- Holds the end of a bare 10 kV conductor on an earthed upright steel pin, 22 mm in diameter.
- Datum: the lower end of a steel thimble, 31.8 mm in diameter and 50 mm high, which screws onto the pin and is cemented into this part.
- The conductor loops half round the part at 79 mm above the datum. The rod is 7.9 mm thick, bent to an inner radius of 30 mm, and tied on with 2.5 mm wire.
- Pull: 300 N sideways.
- Impulse level 75 kV. Rain, dirt, frost and sun for decades.
- 600 a year.

Porcelain keeps its surface in sun and rain for decades. The body is turned from a clay blank, glazed and fired, so its whole shape comes from one profile.

It is 200 mm high and 170 mm across. Three sheds of 76, 85 and 80 mm radius lengthen the surface path and keep parts of it dry. Below the thimble the body hangs down another 85 mm as a hollow skirt round the earthed pin.

The neck is 60 mm in diameter, to fit the loop, and 26 mm high, with a wider head that stops the loop from lifting off. About 20 mm of solid porcelain lies between neck and socket.

The socket leaves 3 mm for cement, which absorbs firing scatter, and a groove keys it. At 300 N the core bends at about 0.6 MPa, so insulation, not strength, sets the size.

CAD program (OpenSCAD, mm):

```openscad
// Pin insulator. z = 0 is the lower rim of its skirt, 85 below the thimble's lower end.

$fn = 180;

IN = 25.4;
GROUND = 2000;  // ground level; it cancels out in this part
PIN_TOP = GROUND + 6800;
INSULATOR_Z = GROUND + 6685;
INSULATOR_H = 200;
NECK_Z = 168;
NECK_R = 30;
PIN_THREAD_L = 30;
THIMBLE_D = 1.25 * IN;
THIMBLE_L = 50;
CEMENT_T = 3;
THIMBLE_Z = PIN_TOP - PIN_THREAD_L;
// a groove in the socket's wall keys the cement; heights from the socket's mouth
KEY_ZS = [8, 13];
KEY_DEPTH = 1.5;

function unit(v) = v / norm(v);

// The points of an arc of radius r that rounds corner p between its neighbours.
function corner_arc(before, p, after, r) =
    let (
        back = unit(before - p),
        on = unit(after - p),
        half = acos(back * on) / 2,
        centre = p + unit(back + on) * r / sin(half),
        from = p + back * r / tan(half) - centre,
        to = p + on * r / tan(half) - centre,
        start = atan2(from.y, from.x),
        sweep = (atan2(to.y, to.x) - start + 540) % 360 - 180,
        steps = max(2, ceil(abs(sweep) * $fn / 360))
    )
    [for (i = [0:steps]) centre + r * [cos(start + sweep * i / steps), sin(start + sweep * i / steps)]];

function xy(p) = [p[0], p[1]];

// An outline through (u, v); a third number rounds that corner.
module outline(points) {
    n = len(points);
    polygon([
        for (k = [0:n - 1])
            each len(points[k]) > 2
                ? corner_arc(xy(points[(k + n - 1) % n]), xy(points[k]), xy(points[(k + 1) % n]), points[k][2])
                : [points[k]]
    ]);
}

// Corners of one porcelain shed whose underside lies at z.
function shed(core, rim, z, rise) =
    [[core, z + 2, 3], [rim, z, 2.5], [rim, z + 7, 3], [core, z + rise, 4]];

// Corners of a groove in a face of that radius, upward; it goes outward (way 1) or inward (-1).
function cement_key(r, way) =
    let (low = KEY_ZS[0], high = KEY_ZS[1], floor_r = r + way * KEY_DEPTH)
    [[r, low], [floor_r, low], [floor_r, high], [r, high]];

// Corners of the insulator's grooved socket, from its mouth at z = 0.
function thimble_socket() =
    let (r = THIMBLE_D / 2 + CEMENT_T, roof = THIMBLE_L + CEMENT_T)
    [[r, 0], each cement_key(r, 1), [r, roof], [0, roof]];

mouth_up = thimble_socket();
socket = [
    for (i = [len(mouth_up) - 1:-1:0])
        mouth_up[i] + [0, THIMBLE_Z - INSULATOR_Z]
];
top_shed = shed(42, 80, 128, 24);

rotate_extrude()
    outline([
        each socket, [22, 30, 20], [36, 0, 3], [50, 0, 4], [50, 14, 6], [38, 34, 10],
        each shed(38, 76, 62, 26), each shed(42, 85, 96, 26), for (i = [0:2]) top_shed[i],
        [NECK_R, NECK_Z - 13, 5], [NECK_R, NECK_Z + 13, 4], [43, NECK_Z + 17, 4],
        [40, INSULATOR_H, 9], [0, INSULATOR_H]
    ]);
```
